Hydraulic motors leave the works with some oil inside and may lie in a yard for months. Each of the two hose ports needs a cap that keeps dirt out and oil in until the hoses are fitted, and is then thrown away.

- Port: G1/2 inside thread (20.955 mm outside, 1.814 mm pitch), 15 mm of full thread, in a flat machined face.
- The two ports' centres are 38 mm apart, and both caps are fitted at once.
- Fitted and removed by hand, without tools, also with oily fingers.
- No pressure; mineral oil; -20 °C and sun.
- 20,000 a year, at a few cents each.

A throw-away part for a few cents, at 20,000 a year, means one moulding with nothing added. Polypropylene stands the oil and is cheap. The plain kind is brittle at -20 °C and decays in the sun, so it must be an impact copolymer, coloured with carbon black.

The threaded shank is 10 mm long, so it stops well short of the port's 15 mm of thread and the head closes on the flat face. That head is 32 mm across, or 33.4 mm over its grip ribs, and leaves 4.6 mm between neighbouring caps. It stands 11 mm high for the fingers.

A parallel thread does not seal, and a flat moulded face weeps when only hand-tight: 0.5 N·m at a friction of 0.2 presses it on with some 100 N, which is only 0.2 N/mm² over its 460 mm². So the head's underside has a moulded ring of 25 mm diameter, 0.3 mm high with a sharp crest. Along its 79 mm the same force is 1.3 N/mm, and polypropylene yields at about 25 N/mm², so the crest is squashed about 0.05 mm wide against the port's face, all the way round.

On a smooth rim, oily fingers could not be sure to undo the cap: a pinch of 50 N at a friction of 0.1 gives 0.1 x 50 N x 32 mm = 0.16 N·m, less than dry hands tighten it with. So the rim has 24 upright half-round ribs, 1 mm proud of its upper part. If half the pinch bears on their flanks, at 45°, it gives 0.5 x 50 N x 32 mm = 0.8 N·m without any friction, more than the 0.5 N·m that closes the cap. The ribs run from the top right down to the head's underside: if they ended above the wider 4 mm band at its foot, they would catch in the tool.

A solid head would sink and cool slowly, so it is hollowed out from both sides. From outside, four pockets surround a 16 mm hub and leave ribs of 1.2 mm. From inside, the shank and hub are bored out. Floor and hub stay at about 1.8 mm. The shank is about 2 mm thick measured from the thread's outside; the thread is 1.16 mm deep, which leaves about 0.8 mm at its roots, enough for a cap tightened by hand. The pockets, the inner bore and the grip ribs have 1° of draft. The thread is formed in the tool by a sleeve that unscrews, while the grip ribs keep the cap from turning with it: slides that part sideways would tear the sealing ring.

The model, in build123d:

```python
"""Port cap."""

import math
from build123d import *

DRAFT = 1
PORT_D = 20.955
CAP_D = 32
CAP_H = 11
CAP_BAND = 4
CAP_HUB = 16
CAP_WALL = 1.8
CAP_RIB = 1.2
CAP_SHANK = 10
CAP_SEAL = 25  # a sharp ring under the head, squashed against the port's face
CAP_SEAL_H = 0.3
CAP_GRIPS = 24  # half-round ribs for oily fingers, down to the underside so that they leave the tool
CAP_GRIP = 1
LEAN = math.tan(math.radians(DRAFT))


def turned(*points):
    """A solid of revolution from (diameter, z) corners."""
    with BuildPart() as part:
        with BuildSketch(Plane.XZ):
            Polygon(*[(d / 2, z) for d, z in points], align=None)
        revolve(axis=Axis.Z)
    return part.part


lean = 2 * CAP_H * LEAN
with BuildPart(mode=Mode.PRIVATE) as pockets:
    with BuildSketch(Plane.XY.offset(CAP_H)):
        Circle(CAP_D / 2 - 0.5 - CAP_WALL)
        Circle(CAP_HUB / 2, mode=Mode.SUBTRACT)
        with PolarLocations(0, 2, angular_range=180):
            Rectangle(CAP_D, CAP_RIB, mode=Mode.SUBTRACT)
    extrude(amount=CAP_WALL - CAP_H, taper=DRAFT)
with BuildPart() as part:
    add(turned((0, CAP_H), (CAP_D - 1, CAP_H), (CAP_D - 0.75, CAP_BAND), (CAP_D - 0.15, CAP_BAND), (CAP_D, 0),
               (CAP_SEAL + 2 * CAP_SEAL_H, 0), (CAP_SEAL, -CAP_SEAL_H), (CAP_SEAL - 2 * CAP_SEAL_H, 0), (PORT_D, 0), (PORT_D, 1 - CAP_SHANK), (PORT_D - 2, -CAP_SHANK),
               (PORT_D - 4, -CAP_SHANK), (PORT_D - 4 - lean, 0), (CAP_HUB - 2 * CAP_WALL + lean, 0), (CAP_HUB - 2 * CAP_WALL, CAP_H - CAP_WALL), (0, CAP_H - CAP_WALL)))
    with PolarLocations(CAP_D / 2 - 0.5, CAP_GRIPS):
        Cone(CAP_GRIP + lean / 2, CAP_GRIP, CAP_H, align=(Align.CENTER, Align.CENTER, Align.MIN))
    add(pockets.part, mode=Mode.SUBTRACT)

result = part.part
```
